- Lifts a robot arm's foot from its mounting plate through the deck of a mobile base. Datum: the arm's upright axis and the plate's top face, z 0.
- Plate below: bore Ø80, four M8 threads on a 132 mm circle at 45°, and on the y axis at ±66 a 6 mm hole and a 6 × 8 slot for dowels.
- Foot above: sole at z 32, bore Ø108, four 9 mm holes over the threads, and the same dowel seats. Long screws clamp foot and plate together.
- The deck's opening is Ø159.
- An air hose, 6 mm, comes up through the middle.
- Load: 150 N m in tilt or twist, and 250 N of weight.
- 20 a year.

Everything here is round and concentric, so I turn the riser from 6061-T6 and drill it afterwards. It is Ø156, which leaves 1.5 mm all round in the deck, and 32 mm high.

A 3 mm spigot at each end enters its neighbour, Ø79.4 below and Ø107.6 above, so the riser fits one way up only. They are loose on purpose, as the dowels do the locating. Nor do they lead the dowels in: 12 mm dowels, pressed in by half, stand out 6 mm and reach their seats first, so they are started by hand. Their two holes are reamed right through, so dowels at both faces share one axis and the foot can't be turned against the plate. If the dowels alone took 150 N m, each would see 150 / 0.132 = 1.1 kN, or 40 MPa in shear.

The inside is bored to Ø102, with a lip of Ø72 at the bottom that carries the lower spigot. That saves weight and leaves the hose plenty of room. Four 9 mm holes pass the long screws.

The model, in OpenSCAD:

```openscad
// Riser.

$fn = 96;

RISER_D = 156;
RISER_H = 32;
FOOT_BORE_R = 54;
FOOT_BOLT_R = 66;
FOOT_PIN = 6;
FOOT_PINS = [[0, FOOT_BOLT_R], [0, -FOOT_BOLT_R]];  // in foot and arm plate, the first has a round hole and the second a slot
CLEAR = 9;  // M8
eps = 0.5;

// Its spigots enter the arm plate below and the foot above, and two dowels at each face locate it, one in a hole and one in a slot.
module riser_profile() {
    r = RISER_D / 2;
    spigot_r = FOOT_BORE_R - 0.2;
    polygon([
        [36, -3],
        [39.7 - 0.5, -3], [39.7, -3 + 0.5],
        [39.7, 0],
        [r - 0.5, 0], [r, 0.5],
        [r, RISER_H - 1], [r - 1, RISER_H],
        [spigot_r, RISER_H],
        [spigot_r, RISER_H + 3 - 0.5], [spigot_r - 0.5, RISER_H + 3],
        [FOOT_BORE_R - 3, RISER_H + 3],
        [FOOT_BORE_R - 3, 4],
        [36, 4]
    ]);
}

module through_hole(d) {
    translate([0, 0, -eps])
        cylinder(d = d, h = RISER_H + 2 * eps);
}

module riser_holes() {
    for (angle = [45 : 90 : 315])
        rotate([0, 0, angle])
            translate([FOOT_BOLT_R, 0, 0])
                through_hole(CLEAR);

    for (p = FOOT_PINS)
        translate(p)
            through_hole(FOOT_PIN - 0.02);
}

module riser() {
    difference() {
        rotate_extrude($fn = 360)
            riser_profile();
        riser_holes();
    }
}

riser();
```
